Holds a battery pack down on its foam pad inside a sealed drum.

- Datum: centre of the drum's inside floor, Z up, mm.
- Pack: 68 long in Y, flat top at z = 39.7, 305 g.
- Two screw posts at y = ±43, tops at z = 10, for ST2.9 x 9.5 screws driven from above.
- Stops stand at both ends of the pack; between them a gap of 23 in X is free.
- Motor bearings hang above at y = ±31.5, down to z = 45; the live terminals beside them, at x = ±11.8, reach z = 42.
- Worst load: the drum knocked while upside down, 10 g on the pack, 30 N, plus the foam's push of 6 N.
- Must come off with a screwdriver when the pack is changed.
- Dry. One per robot, 30,000 a year.

The strap is a moulded ABS arch. Plastic cannot cut the pack's sleeve or short its terminals as a metal band could.

It is 2 mm thick and 15 mm wide at the feet, which fits the gap between the stops. Its top comes to z = 41.7 and leaves 3.3 mm under the motor bearings. The legs clear the pack's ends by 0.5 mm and lean outward, so the arch drops over the pack easily and leaves its mould.

At 36 N spread over the 69 mm top, the moment is 36 x 69 / 8 = 311 N mm. The section there is 13.9 x 2 mm, so the stress is 34 MPa, below ABS's yield of about 40. Each foot lies flat on its post with a 3.3 mm hole, and 7.5 mm of screw is left to bite.

CAD program (CadQuery, mm):

```python
"""Battery strap, drawn at its height in the robot: the centre of the drum's inside floor is at (0, 0, 21)."""

import math
import cadquery as cq

ST22, ST29, ST35 = 2.2, 2.9, 3.5
CLEAR = {ST22: 2.6, ST29: 3.3, ST35: 3.9}
CELL_D, PACK_L, PACK_Z, STRAP_Y, STRAP_Z = 18.5, 68, 23.7, 43, 31  # 18650 cells, 3S2P
SIGNS = (1, -1)


def tan(degrees):
    return math.tan(math.radians(degrees))


def wedge(x, y, z0, z1, draft=0.6):
    """A rib that narrows from z0 toward z1."""
    d = abs(z1 - z0) * tan(draft)
    return (
        cq.Workplane("XY", origin=(0, 0, z0))
        .rect(x, y)
        .workplane(offset=z1 - z0)
        .rect(x - 2 * d, y - 2 * d)
        .loft(ruled=True)
    )


PACK_TOP_Z = PACK_Z + 2 * CELL_D

y, t, end = PACK_L / 2 + 0.5, 2, STRAP_Y + 4.5
half = [(y, PACK_TOP_Z), (y + 1.5, STRAP_Z), (end, STRAP_Z), (end, STRAP_Z + t), (y + 1.4 + t, STRAP_Z + t), (y + t - 0.1, PACK_TOP_Z + t)]
strap = (
    cq.Workplane("YZ")
    .polyline(half + [(-u, z) for u, z in half[::-1]])
    .close()
    .extrude(8, both=True)
    .edges("|X and >Z")
    .fillet(2.5)
    .intersect(wedge(15, 120, STRAP_Z, PACK_TOP_Z + 3, 1))
    .copyWorkplane(cq.Workplane("XY", origin=(0, 0, STRAP_Z + t)))
    .pushPoints([(0, s * STRAP_Y) for s in SIGNS])
    .hole(CLEAR[ST29], 2 * t)
)

result = strap
```
